On a quadcopter's outrunner motor, the bell top links the shaft to the spinning magnet ring and is the seat for the propeller. Heights are from the motor's mounting face.

- Shaft: 5.53 mm seat above a 7 mm collar, whose upper face is at 13.7 mm. The seat keeps its full width up to 18.2 mm.
- Propeller: 14 mm hub, clamped at 19 mm height by a nut on the shaft.
- Steel ring: bore 25.7 mm, outside 27.7 mm, top edge at 14.1 mm.
- Fourteen magnets inside the ring, each 22 degrees wide, inner radius 11.25 mm, upper ends at 12.5 mm. They must be evenly spaced.
- Fixed coils: between 6.4 and 9.7 mm radius, up to 14.25 mm height.
- The magnets run 0.25 mm from the stator.
- 26,500 rpm, 0.107 N m, 9.5 N of lift.
- The coils need cooling air.
- Needed: 6,000 a year.

With 0.25 mm between magnets and stator, the ring's seat and the shaft's seat must share one axis. I turn both in one chucking, from 7075-T6.

A hub 10 mm across reaches down inside the coils to the collar at 13.7 mm. That gives the shaft 4.2 mm of press length, where the 1.4 mm crown alone would let the bell wobble. The nut's clamping force runs straight through the hub to the collar.

The steel ring presses onto a 25.74 mm spigot, 0.04 mm tight, against a thin rim. The spigot's lower face stops the magnets at 12.5 mm, and fourteen teeth, 1 mm high, space them with 0.3 degrees of play.

Windows milled in the cone leave nine struts 1.6 mm wide, and six curved slots pierce the crown, so air passes over the coils.

The model, in CadQuery:

```python
"""Bell top."""

import math
import cadquery as cq

STATOR_D = 22
STATOR_Z = 6.5
LEAD_IN = 0.3
BELL_D, RING_Z, RING_H = 27.7, 6.4, 7.7
POLES, AIR_GAP, MAGNET_T, MAGNET_H, MAGNET_ARC = 14, 0.25, 1.6, 6, 22
RING_BORE = STATOR_D + 2 * (AIR_GAP + MAGNET_T)
SPIGOT_D = RING_BORE + 0.04  # the flux ring is pressed on it, with retaining compound
COMB_H, COMB_PLAY = 1, 0.3  # teeth on the spigot space the magnets; play in degrees
RIM_Z, RIM_T, SPIGOT_BORE = RING_Z + RING_H, 0.6, 23.4
CROWN_Z, CROWN_D, CROWN_T = 19, 21.6, 1.4
CROWN_ROOM_D, LEDGE_Z = 21.2, 15.2
HUB_D = 10
HUB_Z = 13.7
HUB_BORE = 5.5
STRUTS, STRUT_W, STRUT_R, WINDOW_D = 9, 1.6, 1.1, 20.4
CROWN_SLOTS, CROWN_SLOT_R, CROWN_SLOT_W, CROWN_SLOT_ARC = 6, 7.6, 2.6, 26


def polar(r, degrees):
    return cq.Vector(r * math.cos(math.radians(degrees)), r * math.sin(math.radians(degrees)))


def turned(profile):
    """The solid of a profile (radius, z) about the z axis."""
    return cq.Workplane("XZ").polyline(profile).close().revolve(360, (0, 0, 0), (0, 1, 0))


def kidney(radius, width, arc):
    inner, outer, end = radius - width / 2, radius + width / 2, arc / 2
    return (
        cq.Workplane("XY", origin=(0, 0, CONE_Z))
        .moveTo(*polar(inner, -end).toTuple()[:2])
        .threePointArc((inner, 0), polar(inner, end))
        .threePointArc(polar(radius, end) + polar(width / 2, end + 90), polar(outer, end))
        .threePointArc((outer, 0), polar(outer, -end))
        .threePointArc(polar(radius, -end) + polar(width / 2, -end - 90), polar(inner, -end))
        .close()
        .extrude(CROWN_Z)
    )


def bell_window():
    """The opening between two struts of the bell's cone, about the x axis."""
    apex = cq.Vector(STRUT_W / 2 / math.sin(math.pi / STRUTS), 0)
    plane = cq.Workplane("XY", origin=(0, 0, CONE_Z))
    return (
        plane.polyline([apex, apex + polar(BELL_D, -180 / STRUTS), apex + polar(BELL_D, 180 / STRUTS)])
        .close()
        .extrude(CROWN_Z)
        .cut(plane.circle(WINDOW_D / 2).extrude(CROWN_Z))
        .edges("|Z")
        .edges("<X")
        .fillet(STRUT_R)
    )


def magnet_pocket():
    """The gap between two teeth of the comb, for the magnet that starts at the x axis."""
    start, end = -COMB_PLAY / 2, MAGNET_ARC + COMB_PLAY / 2
    return (
        cq.Workplane("XY", origin=(0, 0, COMB_Z))
        .polyline([polar(HUB_D / 2, start), polar(BELL_D, start), polar(BELL_D, end), polar(HUB_D / 2, end)])
        .close()
        .extrude(COMB_H)
    )


def cut_around(body, tool, count):
    """Cut the tool from the body at equal steps about the z axis."""
    for k in range(count):
        body = body.cut(tool.rotate((0, 0, 0), (0, 0, 1), 360 / count * k))
    return body


SPIGOT_Z = STATOR_Z + MAGNET_H  # the magnets stop against this face
COMB_Z = SPIGOT_Z - COMB_H
CONE_Z, ROOM_Z = RIM_Z + RIM_T, CROWN_Z - CROWN_T

spigot, bore, c = SPIGOT_D / 2, HUB_BORE / 2, LEAD_IN
bell = turned([(bore + c, HUB_Z), (HUB_D / 2, HUB_Z), (HUB_D / 2, ROOM_Z), (CROWN_ROOM_D / 2, ROOM_Z), (CROWN_ROOM_D / 2, LEDGE_Z), (SPIGOT_BORE / 2, LEDGE_Z),
               (SPIGOT_BORE / 2, COMB_Z), (spigot - c, COMB_Z), (spigot, COMB_Z + c), (spigot, RIM_Z), (BELL_D / 2, RIM_Z), (BELL_D / 2, CONE_Z),
               (CROWN_D / 2, CROWN_Z), (bore, CROWN_Z), (bore, HUB_Z + c)])
bell = cut_around(bell, magnet_pocket(), POLES)
bell = cut_around(bell, bell_window(), STRUTS)
bell = cut_around(bell, kidney(CROWN_SLOT_R, CROWN_SLOT_W, CROWN_SLOT_ARC), CROWN_SLOTS)

result = bell
```
